A robot's camera post is an upright aluminium can, open at the bottom. Close it with a part that carries the cable socket.

The can is 46 mm outside and 42 mm inside. Two 3.4 mm holes, opposite each other, pierce its wall 4 mm above the lower edge. The socket screws in from below; it has an M12x1.5 thread, 4 mm long, and twelve solder cups behind it. The wires need room to spread before they go up the can.

People pull on the plug, rain and spray come from below, and the part comes off whenever the pan motor is serviced. 100 a year.

Everything here is round, so I turn it from 6061-T6 bar. A 3 mm flange matches the can's 46 mm outside and closes against its edge. Above it a 41.9 mm plug enters the bore by 8 mm.

The plug is hollowed to 28 mm, 6 mm deep. That gives the twelve wires room to spread, and leaves a floor 5 mm thick, so the socket's 4 mm thread is fully held when someone pulls on the plug.

The ring round the hollow is 7 mm thick and takes two M3 threads from the side, in line with the can's holes. With the screws out, the bottom comes down with the socket, but its wires still tie it to the parts above. The tightest is the cable of the pan's read head, which is glued into the can's top. It lets the bottom down about 16 mm, so support it and don't let it drop.

That frees the 8 mm plug, but the gap of 8 mm is too small to take the motor out. To get the bottom right off, hold the socket still, turn the bottom off its thread and push it back up into the can. The solder cups then hang about 12 mm below it, where the twelve wires can be unsoldered.

Bare metal on metal does not keep spray out, and the screw holes run through to the hollow. So the flange's upper face, the two screws and the socket's thread are fitted with a soft sealant, renewed on all of them each time the part comes off.

CAD program (CadQuery, mm):

```python
"""Can bottom."""

import cadquery as cq

LEAD_IN = 0.5
CAN_D = 46

result = (
    cq.Workplane("XY", origin=(0, 0, -3))
    .circle(CAN_D / 2)
    .extrude(3)
    .edges("%CIRCLE")
    .chamfer(LEAD_IN)
    .faces(">Z")
    .workplane()
    .circle(41.9 / 2)
    .extrude(8)
    .faces(">Z")
    .edges()
    .chamfer(LEAD_IN)
    .faces(">Z")
    .workplane()
    .cboreHole(12, 28, 6)  # M12 x 1.5
    .cut(cq.Workplane("YZ", origin=(0, 0, 4)).circle(3 / 2).extrude(21, both=True))
)
```
